A floor robot's brush roller, 42 mm over its bristles, needs a body that carries two rubber blades and two bristle strips, placed alternately. All four are 2 mm thick at the root, flexible, bonded in, and reach down to radius 7.6 mm.

Measured from the middle of the roller's axis, end caps sit at ±74.5 mm. Each has a 20 mm flange and a plug, hexagonal, 12.4 mm across flats and 6 mm long. One cap drives, with up to 0.14 N m at 1,200 rpm. The other only runs in a bearing, so the roller should not be pushed sideways. Nor should a whole row slap the floor at once. Hair and grit are normal. Volume: 30,000 a year.

Straight rows would slap, and a helix would push the roller endwise. So each of the four grooves is a shallow V, which swings from +4 mm at the middle to -4 mm at the ends. A row then meets the floor over some 50 degrees of turn, and its halves balance.

The body is an ABS cylinder, 20 mm in diameter to match the caps and 149 mm long. Solid, it would sink and bend as it cooled, so it is hollowed from both ends to 12.2 mm, up to a 2 mm web in the middle. That leaves at least 1.4 mm under the grooves. At each end a hexagonal socket 6 mm deep takes the cap's plug and its torque.

The walls of each groove are parallel and all face one way. Two mould halves and two side cores can therefore form the four grooves, and two end cores the hollow.

CAD program (CadQuery, mm):

```python
"""Roller core."""

from math import sqrt
import cadquery as cq

LEAST_DRAFT = 0.55
ROLLER_L = 150
CORE_D = 20
ROW_SWING = 4
ROLLER_ROWS = 2

CORE_END = ROLLER_L / 2 - 0.5
GROOVE_X = 7.6
GROOVE_W = 2
CAP_HEX = 12.4
CAP_PLUG = 6


def row_offset(z):
    """The V of a blade or bristle row."""
    return ROW_SWING * (1 - 2 * abs(z) / CORE_END)


def row_root(x1, reach=CORE_END):
    edge = [(row_offset(z), z) for z in (-reach, 0, reach)]
    points = [(t - GROOVE_W / 2, z) for t, z in edge] + [(t + GROOVE_W / 2, z) for t, z in reversed(edge)]
    return cq.Workplane("YZ", origin=(GROOVE_X, 0, 0)).polyline(points).close().extrude(x1 - GROOVE_X)


core = cq.Workplane("XY").circle(CORE_D / 2).extrude(CORE_END, both=True)

groove = row_root(12, CORE_END + 1)
for k in range(2 * ROLLER_ROWS):
    core = core.cut(groove.rotate((0, 0, 0), (0, 0, 1), 180 / ROLLER_ROWS * k))

end_plane = cq.Workplane("XY", origin=(0, 0, -CORE_END))
bore = end_plane.circle((CAP_HEX - 0.2) / 2).extrude(CORE_END - 1, taper=LEAST_DRAFT)
socket = (
    end_plane.polygon(6, 2 * CAP_HEX / sqrt(3))
    .extrude(CAP_PLUG, taper=LEAST_DRAFT)
    .rotate((0, 0, 0), (0, 0, 1), 30)
)
for tool in (bore, socket):
    core = core.cut(tool).cut(tool.mirror("XY"))

result = core
```
